Inside a vacuum interrupter for 12 kV, two facing contacts must break 25 kA without the arc shrinking to one spot and melting them. This part sits behind each contact disc. It carries the current from stem to disc, and has to lead it round the axis on the way, so that the current's own axial magnetic field keeps the arc spread out.

Measure from the back of the disc, which is 54 mm across. The stem's shoulder, 28 mm in diameter, is 18 mm behind it. A 20 mm spigot, 6 mm long, stands forward from that shoulder. A steel tube, 18 mm outside, runs from the spigot to the disc and takes the contact force of 2,400 N, so your part needn't.

A metal shield with a bore of 66 mm surrounds everything. Continuous current is 1,250 A. All joints are made in a vacuum furnace, and the space stays sealed for life. We use 9,000 a year.

The current has to travel round the axis before it reaches the disc, so the part is a cup whose wall is cut into slanting ribs. Four saw cuts, 1.5 mm wide and tilted by 22 degrees, start at the rim. Each runs about a quarter of the way round, so the current must follow the ribs. I estimate an axial field of about 6 mT per kA, still to be tested.

The cup is 54 mm across like its disc, with a 7 mm wall and a 6 mm floor. The floor's 20 mm hole fits the stem's spigot over its full length. The slots make the wall springy, which does no harm, since the steel tube inside carries the contact force. The 40 mm bore leaves 11 mm round that tube.

Oxygen-free copper is used because gas from ordinary copper would spoil the sealed vacuum. It is turned from a sawn slug, then slotted on a tilted indexing fixture. The back edge has a 2 mm radius, to ease the electric field towards the shield 6 mm away.

CAD program (build123d, mm):

```python
"""Contact cup. Its slanted slots overlap and lead the current round the axis, which should make an axial field of about 6 mT to the kA (estimated, not yet tested)."""

from math import acos, sin, tan
from build123d import *

RIGHT, LEFT, REAR, FRONT, UP, DOWN = (1, 0, 0), (-1, 0, 0), (0, 1, 0), (0, -1, 0), (0, 0, 1), (0, 0, -1)
CONTACT_D = 54
CUP_H = 18
SLOT_SAW, SLOT_AT, SLOT_TILT, SLOTS = (63, 1.5), (40, 10, 9), 22, 4


def outline(*corners):
    """A face through corners (u, v), or (u, v, radius) where they are rounded."""
    runs = []
    for before, corner, after in zip(corners[-1:] + corners[:-1], corners, corners[1:] + corners[:1]):
        at = Vector(corner[:2])
        if len(corner) < 3:
            runs.append([at])
            continue
        a, b = (Vector(before[:2]) - at).normalized(), (Vector(after[:2]) - at).normalized()
        half, radius = acos(a.dot(b)) / 2, corner[2]
        runs.append([at + a * (radius / tan(half)), at + (a + b).normalized() * (radius / sin(half) - radius), at + b * (radius / tan(half))])
    return contour(*runs)


def contour(*runs):
    """A face through runs of one point, or of three on an arc, with straight lines between them."""
    edges = []
    for run, following in zip(runs, runs[1:] + runs[:1]):
        if len(run) == 3:
            edges.append(Edge.make_three_point_arc(*run))
        if (Vector(run[-1]) - Vector(following[0])).length > 1e-6:
            edges.append(Edge.make_line(run[-1], following[0]))
    face = Face(Wire(edges))
    return face if face.normal_at().Z > 0 else -face


def turn(axis, profile, mode=Mode.ADD, at=(0, 0, 0)):
    """Revolves a half section, given as a face or as corners (radius, length along the axis)."""
    across, normal, way = {"X": (UP, REAR, RIGHT), "Y": (DOWN, RIGHT, REAR), "Z": (FRONT, LEFT, UP)}[axis]
    face = profile if isinstance(profile, Face) else outline(*profile)
    revolve(Plane(at, across, normal) * face, Axis(at, way), mode=mode)


r = CONTACT_D / 2
with BuildPart() as part:
    turn("Z", [(r - 7, 0), (r, 0), (r, CUP_H, 2), (10, CUP_H), (10, CUP_H - 6), (r - 7, CUP_H - 6)])
    with Locations(*[Rot(0, 0, 360 * k / SLOTS) * Pos(SLOT_AT) * Rot(SLOT_TILT, 0, 0) for k in range(SLOTS)]):
        Cylinder(SLOT_SAW[0] / 2, SLOT_SAW[1], mode=Mode.SUBTRACT)

result = part.part
```
